A side-hung door closes a vacuum chamber's 420 x 270 mm mouth. Design its panel; positions count from the mouth's centre.

- The seal's groove ends 14.8 mm outside the mouth. Under vacuum the door lands on the steel around it with 13 kN.
- Three M10 eye bolts, 270 mm to the left at heights of 0 and ±120 mm, carry the door. Each pulls 270 N when latched, and nuts on both sides set the gap.
- Two latch bases take M4 screws 229 and 244 mm to the right, at heights of ±110 and ±130 mm. No screw may open a leak.
- A 130 mm window ring is welded into the centre, its 150 mm flange inside.
- Four 370 mm ribs are welded across the front at ±80 and ±160 mm.
- Keep 1.5 on yield at 0.1013 MPa.
- The chamber behind is 500 x 340 mm outside.
- 100 a year.

Ribs and ring are welded on, and that heat warps a plate that must seal. So I laser-cut the door from 9.53 mm S235, weld it, and then mill a flat band round the edge. The band is 7 mm thick. A field of 410 x 260 mm keeps the full thickness and enters the mouth with 5 mm to spare all round.

Without counting the ribs, the plate sees about 0.5 x 0.1013 x 270² / 9.53² = 41 MPa, and perhaps twice that beside the window. That is still a factor of nearly 3.

The outline matches the chamber's 500 x 340 mm, with three ears for the eye bolts.  An ear is 30 mm wide, so 270 N at 20 mm from the door's edge gives 270 x 20 x 6 / (30 x 7²) = 22 MPa.

The latch holes can go right through, because the nearest edge is 2 mm outside the seal's groove.

The part in build123d (millimetres):

```python
"""Door, lying flat with its front up: x and y (the brief's heights) count from the mouth's centre, z from the front face."""

from build123d import *

PLATE = 9.53
WIDTH = 500
HEIGHT = 340
UNDERSIDE = 62
MIDDLE = UNDERSIDE + HEIGHT / 2
WELD_GAP = 0.2  # round the window ring
OPENING = (420, 270, 20)  # width, height and corner radius of the chamber's mouth
DOOR_EDGE = 7  # what is left of the plate once the sealing band is milled flat
EAR_RADIUS, EAR_BLEND, EAR_HOLE = 15, 14, 11
RING_D = 130
HINGE_OUT = 20
HINGE_PITCH = 120
HINGE_X = -WIDTH / 2 - HINGE_OUT
HINGE_LEVELS = [MIDDLE + HINGE_PITCH * n for n in (1, 0, -1)]
LATCH_OUT = 14
LATCH_SPAN = 240
LATCH_X = WIDTH / 2 + LATCH_OUT
LATCH_LEVELS = {"upper": MIDDLE + LATCH_SPAN / 2, "lower": MIDDLE - LATCH_SPAN / 2}
BASE_SCREWS_X, BASE_SCREW_Z = (-20, -35), 10  # tapped through the door, outside the seal
LATCH_SCREWS = [(LATCH_X + x, z + side * BASE_SCREW_Z) for z in LATCH_LEVELS.values() for side in (1, -1) for x in BASE_SCREWS_X]


def grown(outline, by):
    width, height, radius = outline
    return width + 2 * by, height + 2 * by, radius + by


DOOR_FIELD = grown(OPENING, -5)  # left standing inside the milled sealing band


def door_outline():
    with BuildSketch() as outline:
        RectangleRounded(WIDTH, HEIGHT, 2)
        with Locations([(-WIDTH / 2, z - MIDDLE) for z in HINGE_LEVELS]):
            SlotCenterToCenter(2 * HINGE_OUT, 2 * EAR_RADIUS)
        hinge_edge = outline.vertices().filter_by_position(Axis.X, -WIDTH / 2 - 1, -WIDTH / 2 + 1)
        fillet(hinge_edge.sort_by(Axis.Y)[1:-1], EAR_BLEND)
        with Locations([(HINGE_X, z - MIDDLE) for z in HINGE_LEVELS]):
            Circle(EAR_HOLE / 2, mode=Mode.SUBTRACT)
        Circle(RING_D / 2 + WELD_GAP, mode=Mode.SUBTRACT)
    return outline.sketch


with BuildPart() as door:
    extrude(door_outline(), -PLATE)
    with BuildSketch(Plane.XY.offset(-DOOR_EDGE)):  # sealing band
        Rectangle(2 * WIDTH, 2 * HEIGHT)
        RectangleRounded(*DOOR_FIELD, mode=Mode.SUBTRACT)
    extrude(amount=-PLATE, mode=Mode.SUBTRACT)
    with Locations([(x, z - MIDDLE) for x, z in LATCH_SCREWS]):
        Hole(4 / 2)

result = door.part
```
